Output shaft of a small underwater actuator. z = 0 is the front face of the actuator's flange, plus outwards.
- Servo output: a socket 10 mm round with flats 7 mm apart, from z 3.5 to 13. It may take torque but no thrust.
- Bearing: 12 mm bore, inner ring 17.1 mm outside, z 16 to 24, with room for a 1 mm spiral ring behind it.
- Face seal for a 14 mm shaft: pushed on from the servo's end, its rubber grips the shaft. It needs a firm stop at z 37 to hold its spring at working length.
- Guard: an end wall from z 38.5 to 40 with a 14.6 mm hole.
- Tools: 14 mm bore, 19 mm deep from the guard, two flats 12 mm apart over the last 5.5 mm, M5 screw entering by 8 mm.
- 4.5 N m peak, 310 N inwards from the sea.
- Salt water from the seal outwards.
- 150 a year.

Its outer end lives in sea water, so the shaft is turned from 316 and the flats are milled. The seal brings its own running faces and only grips the shaft, so no hard coating is needed.

The sea's 310 N goes from the step between 14 and 12 mm into the bearing. A spiral ring groove behind the bearing holds the shaft the other way. The tail ends at z 4.5, 1 mm short of the socket's floor, and slides in it with 0.05 mm of play, so the servo feels no thrust. About 8 mm of its flats engage; at 4.5 N m their edges see some 67 MPa.

A collar, 22 mm across and 1 mm thick, stops the seal at z 37 and clears the guard by 0.5 mm. It is part of the shaft, so the spring's length can't be set wrong. A short chamfer at the 14 mm step eases the seal's rubber on. The M5 hole is drilled 10.6 mm deep.

CAD program (build123d, mm):

```python
"""Stub shaft."""

from build123d import *

SLIP = 0.05
BEARING_GRIP = 0.01
EDGE = 0.3
SEAM = 0.2
PITCH = {2: 0.4, 2.5: 0.45, 3: 0.5, 4: 0.7, 5: 0.8}  # ISO 261 coarse
STEP = 0.5  # chamfer on the tail's end
CLIP_GROOVE_W = 1.1
STUB_SHAFT_D, STUB_TIP, FLATS_AF, FLATS_L, TIP_THREAD, TIP_GRIP = 14, 59, 12, 5.5, 5, 8
TAIL_D = 10
TAIL_AF = 7
TAIL_END = 4.5
SERVO_CUP_FLOOR = 13.5
STUB_BALL = 16
STUB_ID = 12
STUB_W = 8
STUB_GROOVE_D = 11.5
COLLAR_D, COLLAR_T, STUB_LEAD_IN = 22, 1, (0.3, 0.8)  # the collar backs the face seal, and sets its working length
SEAL_END = 37
UP, DOWN = (Align.CENTER, Align.CENTER, Align.MIN), (Align.CENTER, Align.CENTER, Align.MAX)


def section(*corners):
    """Half section of a round piece. A corner is (diameter, z), or (diameter, z, chamfer)."""
    points = []
    for before, (d, z, *cut), after in zip(corners[-1:] + corners, corners, corners[1:] + corners[:1]):
        if not cut:
            points.append((d / 2, z))
            continue
        across, along = cut[0] if isinstance(cut[0], tuple) else (cut[0], cut[0])
        for other in (before, after):
            way = Vector((other[0] - d) / 2, other[1] - z).normalized()
            points.append((d / 2 + way.X * across, z + way.Y * along))
    with BuildSketch(Plane.XZ) as sketch:
        with BuildLine():
            Polyline(*points, close=True)
        make_face()
    return sketch.sketch


def band(inner, outer, z0, z1):
    """Half section of a plain ring."""
    return section((inner, z0), (outer, z0), (outer, z1), (inner, z1))


def thread_depths(d, grip):
    """Depth of thread and of drill for a screw that goes in by grip."""
    return round(grip + 1.6 * PITCH[d], 1), round(grip + 3.3 * PITCH[d], 1)


def drilled(d, depth):
    Cylinder(d / 2, depth, align=DOWN, mode=Mode.SUBTRACT)


def tapped(d, grip):
    thread, core = thread_depths(d, grip)
    drilled(d, thread)
    drilled(d - PITCH[d], core)


def two_flats(across, z0, z1):
    """Leaves a round end so thick between those z."""
    with Locations(*((0, side * across, z0) for side in (-1, 1))):
        Box(2 * across, across, z1 - z0, align=UP, mode=Mode.SUBTRACT)


STUB_SHOULDER = STUB_BALL + STUB_W
STUB_SEAT = STUB_ID + BEARING_GRIP

tail, neck, collar = TAIL_D - SLIP, STUB_ID - SLIP, SEAL_END + COLLAR_T
with BuildPart() as shaft:
    revolve(section((0, TAIL_END), (tail, TAIL_END, STEP), (tail, SERVO_CUP_FLOOR), (neck, SERVO_CUP_FLOOR, EDGE), (neck, STUB_BALL), (STUB_SEAT, STUB_BALL),
                    (STUB_SEAT, STUB_SHOULDER), (STUB_SHAFT_D, STUB_SHOULDER, STUB_LEAD_IN), (STUB_SHAFT_D, SEAL_END), (COLLAR_D, SEAL_END), (COLLAR_D, collar, SEAM),
                    (STUB_SHAFT_D, collar), (STUB_SHAFT_D, STUB_TIP, EDGE), (0, STUB_TIP)), Axis.Z)
    revolve(band(STUB_GROOVE_D, STUB_ID, STUB_BALL - CLIP_GROOVE_W, STUB_BALL), Axis.Z, mode=Mode.SUBTRACT)
    two_flats(TAIL_AF - SLIP, TAIL_END, SERVO_CUP_FLOOR)
    two_flats(FLATS_AF, STUB_TIP - FLATS_L, STUB_TIP)
    with Locations((0, 0, STUB_TIP)):
        tapped(TIP_THREAD, TIP_GRIP)

result = shaft.part
```
